Between the rear cover of a spray drone and the flat metal deck under it, water must be kept out to IP65.
- The cover's rim is 2.2 mm wide and follows this line (right half, mirrored; x right, y forward, mm): (87.5,-183), (87.5,-88), (124,-88), (124,-127), (187,-172), (167.5,-220.5), (124,-219), (63,-249), (57,-272), (2,-285.5).
- Ten M3 screws hold the cover, at (±92,-108), (±43.5,-270), (±66.5,-191), (±159,-161) and (±136.5,-208). Round each, a collar of 6.4 mm on the cover stops on the deck and fixes the gap at 1.35 mm.
- The cover is thin plastic, so the seal must not need much force.
- It is taken off for service and put back.
- Rain, jets, sun, spray chemicals.
- 2,000 a year.

A thin plastic cover with screws far apart bows if the seal pushes back hard, so this calls for soft closed-cell foam; EPDM stands sun, water and water-based sprays. Oils and the hydrocarbon solvents in some sprays swell it, so splashes are rinsed off and a swollen gasket is replaced. At 2 mm thick it is squeezed to 1.35, about a third. That closes small unevenness while the collars keep anyone from crushing it.

The band follows the rim's outer line and is 5 mm wide. The cover presses on only the outer 2.2 mm of that. The other 2.8 mm lies inside, and makes up for a gasket laid too far out. One laid too far in loses contact at once (1 mm leaves 1.2 mm pressed), so its outer edge is laid flush with the rim's.

At each screw the band grows an eye of 6 mm radius, joined to the nearest edge. The collar stands in a 6.4 mm hole with 2.8 mm of foam round it, less where the rim is near (1.3 mm at the front pair), so water that follows the screw is stopped as well. The ten holes also locate the limp ring on the cover.

It is one closed piece without a joint, cut from sheet with a steel-rule die.

The model, in FreeCAD:

```python
"""Rear gasket."""

import FreeCAD as App
import Part
from FreeCAD import Vector

WELL_HALF = 87.5
WELL_BACK = -183
LIMB_FRONT = -88
WING = [(124, -127), (187, -172), (167.5, -220.5), (124, -219)]
TAIL_RIM = [(63, -249), (57, -272), (2, -285.5)]
COVER_NOTCHES = [((92, -108), 180), ((43.5, -270), -76)]
COVER_POCKETS, COVER_WELLS = [((66.5, -191), 90), ((159, -161), 55)], [((136.5, -208), -90)]
COVER_SCREWS = COVER_NOTCHES + COVER_POCKETS + COVER_WELLS
GASKET_T = 2
GASKET_W = 5
COLLAR_D = 6.4


def whole(half):
    """A right half's outline, and its mirror image."""
    return [*half, *[(-x, y) for x, y in reversed(half) if x]]


def pair(points):
    return [(side * x, y) for x, y in points for side in (1, -1)]


def inset(outline, by):
    """The outline with every side moved inward."""
    corners = [Vector(x, y, 0) for x, y in outline]
    sense = 1 if sum(a.cross(b).z for a, b in zip(corners, corners[1:] + corners[:1])) > 0 else -1
    moved = []
    for before, here, after in zip(corners[-1:] + corners, corners, corners[1:] + corners[:1]):
        m, n = (Vector(0, 0, sense).cross(side).normalize() for side in (here - before, after - here))
        moved.append(here + (m + n) * (by / (1 + m.dot(n))))
    return [(p.x, p.y) for p in moved]


def plate(outline):
    """The outline filled, at the gasket's thickness."""
    points = [Vector(x, y, 0) for x, y in outline]
    return Part.Face(Part.makePolygon(points + points[:1])).extrude(Vector(0, 0, GASKET_T))


COVER_RIM = whole([(WELL_HALF, WELL_BACK), (WELL_HALF, LIMB_FRONT), (WING[0][0], LIMB_FRONT), *WING, *TAIL_RIM])
rim = COVER_RIM[::-1]
screws = COVER_SCREWS

# Pad around a screw: round on one side, running out to the rim on the other
pad_wire = Part.Wire([
    Part.makePolygon([Vector(0, -6, 0), Vector(9, -6, 0), Vector(9, 6, 0), Vector(0, 6, 0)]).Edges[0],
    Part.LineSegment(Vector(9, -6, 0), Vector(9, 6, 0)).toShape(),
    Part.LineSegment(Vector(9, 6, 0), Vector(0, 6, 0)).toShape(),
    Part.Arc(Vector(0, 6, 0), Vector(-6, 0, 0), Vector(0, -6, 0)).toShape(),
])
pad = Part.Face(pad_wire).extrude(Vector(0, 0, GASKET_T))

pads = []
for (x, y), way in screws:
    for px, angle in ((x, way), (-x, 180 - way)):
        place = App.Placement(Vector(px, y, 0), App.Rotation(Vector(0, 0, 1), angle))
        pads.append(pad.transformed(place.toMatrix()))

# The opening leaves the pads standing inside the rim
opening = plate(inset(rim, GASKET_W)).cut(pads)
holes = [Part.makeCylinder(COLLAR_D / 2, GASKET_T, Vector(x, y, 0)) for x, y in pair([at for at, _ in screws])]
gasket = plate(rim).cut(opening).cut(holes).removeSplitter()

result = gasket
Part.show(result)
```
